- Two of these hold a quadcopter's camera pod down on its hub plate. The pod is taken off often, by its side screws alone.
- Datum: centre of the underside, x across the machine, z up.
- Side plates, 1.5 mm thick, bear on both ends, 28 mm apart. One M3 x 6 screw enters each end at z = 5.
- The hub plate, 2 mm thick, lies below. M3 x 8 screws come up through it at x = ±4.
- Room: 7.5 mm fore and aft, hidden behind the side plates' feet. A shelf lies 14 mm up over the rear bar. Over the front one a camera sweeps a 14 mm radius about an axis 9 mm further forward, at z = 20.3.
- Load: 11 N up or down from the battery in a hard turn or landing, and crash knocks.
- Flown outdoors in dry weather.
- 6,000 a year.

Threads that are opened often want metal, so this is 6061 aluminium: sawn from flat bar, milled, drilled, tapped and anodised.

The bar is 6 mm wide and 8 mm high. Its sole is flat, so that two screws clamp it without rocking. The back is a 3 mm radius about the end screws' axis, which leaves an even 1.5 mm of wall over the M3 thread. It also clears the camera by 0.7 mm, where a square corner would touch it.

The end screws reach 4.5 mm in, so the ends are tapped 5.5 mm deep and drilled to 6.5. The drill's point then stops 1.25 mm short of the nearest sole hole, and the four threads never meet. The sole holes go right through, which is easier to tap, and give the lower screws 6 mm of thread. Half-millimetre chamfers on the end edges help the bar slide between the side plates.

The model, in build123d:

```python
"""Foot bar."""

import math
from build123d import *

LEAD_IN = 0.5
BAY = 28  # standard 28 mm camera bay
FOOT_H = 5
POST_CORE = 2.5
BAR_W, BAR_THREAD, BAR_DRILLED, DECK_SCREW_Y = 6, 5.5, 6.5, 4  # foot bars: M3 into each end, two M3 from under the deck


def tapped_end(thread, drilled):
    """Half the section (r, depth) of a blind M3 hole, from the drill's point to its mouth."""
    point = POST_CORE / 2 / math.tan(math.radians(59))
    return [(0, drilled + point), (POST_CORE / 2, drilled), (POST_CORE / 2, thread), (1.5, thread), (1.5, 0)]


r = BAR_W / 2
with BuildPart() as bar:
    with BuildSketch(Plane.YZ):
        with BuildLine():
            Polyline((-r, FOOT_H), (-r, 0), (r, 0), (r, FOOT_H))
            ThreePointArc((r, FOOT_H), (0, FOOT_H + r), (-r, FOOT_H))
        make_face()
    extrude(amount=BAY / 2, both=True)
    chamfer(bar.faces().filter_by(Axis.X).edges(), LEAD_IN)
    for side in (1, -1):
        with BuildSketch(Plane.XY.offset(FOOT_H)):
            Polygon(*[(side * (BAY / 2 - depth), side * y) for y, depth in tapped_end(BAR_THREAD, BAR_DRILLED) + [(0, 0)]], align=None)
        revolve(axis=Axis((0, 0, FOOT_H), (1, 0, 0)), mode=Mode.SUBTRACT)
    with GridLocations(2 * DECK_SCREW_Y, 0, 2, 1):
        Hole(1.5)

result = bar.part
```
